Air cylinders leave us with two open G1/8 ports each, and chips or dust in them ruin the seals. Design a closure for shipping; 40,000 a year.

From the port's flat face inward: a 0.3 mm chamfer, then thread for 7.5 mm, 9.73 mm across its roots and 8.8 mm across its crests, and a floor at 9 mm. The flat is 15 mm wide, and the two ports are 14.5 mm apart, centre to centre. The closure is pushed in by hand at the end of the line, must survive handling in a box, and is pulled out by hand before the air is connected. It never sees pressure.

It only has to push in, hold and pull out, so a soft plug without a thread will do: LDPE, injection moulded in two plates that part under the flange.

The plug is 6 mm long and stays clear of the port's floor. Its core tapers from 8.8 mm at the flange to 8.3 mm, which also frees it from the mould. Six ribs do the holding. At the tip they measure 8.6 mm across, so they enter freely. At the flange they reach 9.4 mm, and the thread's crests bite 0.3 mm into each.

A hollow from the outside leaves walls of about 0.9 mm and a 1 mm floor, so the plug cools evenly and gives a little. The flange is 12 mm across and 1 mm thick. It covers the port's mouth and leaves 2.5 mm to the next cap.

A plain round flange lies flush on the flat and ends 1.5 mm short of its edges, so a fingernail can't get under it. The flange therefore has a pull tab, 6 mm wide and 1 mm thick, that reaches 10 mm from the cap's centre. Pushed in with the tab across the flat, it stands 2.5 mm past the edge, where the body falls away, and keeps clear of the next cap. Turned toward that cap, it would run 1.5 mm into its flange.

The part in FreeCAD (millimetres):

```python
"""Port cap. A hollow push-in plug that passes the thread's crests and holds by its ribs; the flange lies on z = 0."""

import math

import FreeCAD as App
import Part
from FreeCAD import Vector

PORT_DRILL = 8.8
LEAD = 0.3                      # chamfer round the plug's tip
CAP_D = 12
CAP_T = 1
CAP_HOLLOW = 7
CAP_EDGE_R = 0.3
CAP_L = 6
CAP_TAPER = 0.5                 # on the diameter
CAP_RIBS = 6                    # crush ribs that the thread bites into
CAP_RIB_R = (0.6, 0.75)         # at the tip and at the flange
CAP_RIB_SUNK = 0.45
CAP_RIB_ROOT_R = 0.5
CAP_TAB_W = 6                   # pull tab, toward +y: it lies across the port's flat
CAP_TAB_REACH = 10              # from the cap's centre; the flat ends at 7.5
CAP_TAB_R = 1                   # at its tip and where it joins the flange


def rims(part, d, *heights):
    """The circular edges of diameter d at those heights."""
    return [e for e in part.Edges if isinstance(e.Curve, Part.Circle) and abs(2 * e.Curve.Radius - d) < 1e-4 and any(abs(e.Curve.Center.z - z) < 1e-4 for z in heights)]


def plug_wire(z, core, rib):
    """The plug's outline at height z: a core of diameter core with ribs of radius rib, their roots rounded."""
    r = core / 2
    centre = Vector(r - CAP_RIB_SUNK, 0, 0)
    to_root = r + CAP_RIB_ROOT_R
    a = math.acos((to_root**2 + centre.x**2 - (rib + CAP_RIB_ROOT_R)**2) / (2 * to_root * centre.x))
    root = Vector(to_root * math.cos(a), to_root * math.sin(a), 0)
    on_core = root * (r / to_root)
    on_rib = centre + (root - centre) * (rib / (rib + CAP_RIB_ROOT_R))
    middle = root + (on_core + on_rib - root * 2).normalize() * CAP_RIB_ROOT_R
    step = 2 * math.pi / CAP_RIBS

    # root, rib, root and the core up to the next rib
    points = [Vector(p.x, -p.y, 0) for p in (on_core, middle, on_rib)]
    points += [Vector(centre.x + rib, 0, 0), on_rib, middle, on_core]
    points += [Vector(r * math.cos(t), r * math.sin(t), 0) for t in (step / 2, step - a)]

    edges = []
    for i in range(CAP_RIBS):
        turn = App.Rotation(Vector(0, 0, 1), i * 360 / CAP_RIBS)
        p = [turn.multVec(q) + Vector(0, 0, z) for q in points]
        edges += [Part.Arc(p[k], p[k + 1], p[k + 2]).toShape() for k in (0, 2, 4, 6)]
    return Part.Wire(edges)


def flange_wire():
    """The flange's outline with its pull tab, on z = 0."""
    r = CAP_D / 2
    w = CAP_TAB_W / 2
    c = CAP_TAB_R
    k = c * math.sqrt(0.5)
    x = w + c
    y = math.sqrt((r + c)**2 - x**2)
    join = Vector(x, y, 0)
    on_disc = join * (r / (r + c))
    on_tab = Vector(w, y, 0)
    middle = join + (on_disc + on_tab - join * 2).normalize() * c
    side = Vector(w, CAP_TAB_REACH - c, 0)
    corner = Vector(w - c + k, CAP_TAB_REACH - c + k, 0)
    end = Vector(w - c, CAP_TAB_REACH, 0)

    def left(p):
        return Vector(-p.x, p.y, p.z)

    return Part.Wire([
        Part.Arc(on_disc, middle, on_tab).toShape(),
        Part.LineSegment(on_tab, side).toShape(),
        Part.Arc(side, corner, end).toShape(),
        Part.LineSegment(end, left(end)).toShape(),
        Part.Arc(left(end), left(corner), left(side)).toShape(),
        Part.LineSegment(left(side), left(on_tab)).toShape(),
        Part.Arc(left(on_tab), left(middle), left(on_disc)).toShape(),
        Part.Arc(left(on_disc), Vector(0, -r, 0), on_disc).toShape(),
    ])


floor = CAP_HOLLOW - CAP_TAPER
plug = Part.makeLoft([plug_wire(z, core, rib) for z, core, rib in zip((-CAP_L, 0), (PORT_DRILL - CAP_TAPER, PORT_DRILL), CAP_RIB_R)], True, True)
flange = Part.Face(flange_wire()).extrude(Vector(0, 0, CAP_T))
cap = plug.fuse(flange).removeSplitter()
cap = cap.cut(Part.makeCone(floor / 2, CAP_HOLLOW / 2, CAP_L, Vector(0, 0, CAP_T - CAP_L)))
cap = cap.makeFillet(CAP_EDGE_R, rims(cap, CAP_D, CAP_T) + rims(cap, CAP_HOLLOW, CAP_T) + rims(cap, floor, CAP_T - CAP_L))

# where the plug meets the flange
root_edges = [e for e in cap.Edges if all(abs(v.Z) < 1e-4 and math.hypot(v.X, v.Y) < CAP_D / 2 - CAP_EDGE_R for v in e.Vertexes)]
cap = cap.makeFillet(CAP_EDGE_R, root_edges)

tip_edges = [e for e in cap.Edges if all(abs(v.Z + CAP_L) < 1e-4 for v in e.Vertexes)]
cap = cap.makeChamfer(LEAD, tip_edges)

result = cap
Part.show(result)
```
